- Keeps the inner rings of two wheel bearings apart on the drive shaft of a small indoor robot.
- Bearings: sealed 6003, bore 17 mm, outside 35 mm. The gap between them is 7 mm.
- The inner rings' side faces reach out to 22.8 mm diameter. Seals and outer rings begin there and must not be touched.
- Shaft seat: 17.01 mm diameter through both bearings.
- A separate ring of 30 mm bore and 7 mm length keeps the outer rings apart. The two lengths must agree, or the bearings are loaded against each other.
- Turns with the shaft, at up to 100 rpm.
- Side load from the wheel: up to 250 N along the shaft.
- Dry, inside a closed hub.
- 240 a year.

Length is what matters here, so I want a plain ring with two square faces. Free-cutting steel turns cleanly and holds that length well. It is made 7 mm long, like the ring between the outer rings, so that neither pair of rings is squeezed out of line.

The outside is 22 mm. That covers nearly the whole face of the inner ring, yet stays 0.4 mm inside its edge all round, clear of the seals. The bore is 17.2 mm, so the spacer slides over the 17.01 mm seat without a press.

The smaller face, inside its chamfer, has π/4 × (21.4² − 17.2²) = 127 mm² to carry 250 N, or 2.0 MPa, so strength decides nothing. One outer edge has a 0.3 mm chamfer. The steel is blackened, which adds almost no thickness to the faces.

The part in FreeCAD (millimetres):

```python
"""Inner spacer."""

import FreeCAD as App
import Part
from FreeCAD import Vector

ARM_T = 30
BEARING_BORE = 17
BEARING_W = 10
ARM_SHOULDER = 3
SPACER_L = ARM_T - ARM_SHOULDER - 2 * BEARING_W
COLLAR_D = 22


def disc(d, z0, z1):
    """Makes a cylinder on the z axis."""
    return Part.makeCylinder(d / 2, z1 - z0, Vector(0, 0, z0))


def sleeve(d, bore, length, edge=0):
    tube = disc(d, 0, length)
    if edge:
        top = [e for e in tube.Edges
               if isinstance(e.Curve, Part.Circle) and abs(e.CenterOfMass.z - length) < 1e-6]
        tube = tube.makeChamfer(edge, top)
    return tube.cut(disc(bore, 0, length))


INNER_SPACER = (COLLAR_D, BEARING_BORE + 0.2)
SPACER_EDGE = 0.3

result = sleeve(*INNER_SPACER, SPACER_L, SPACER_EDGE)
Part.show(result)
```
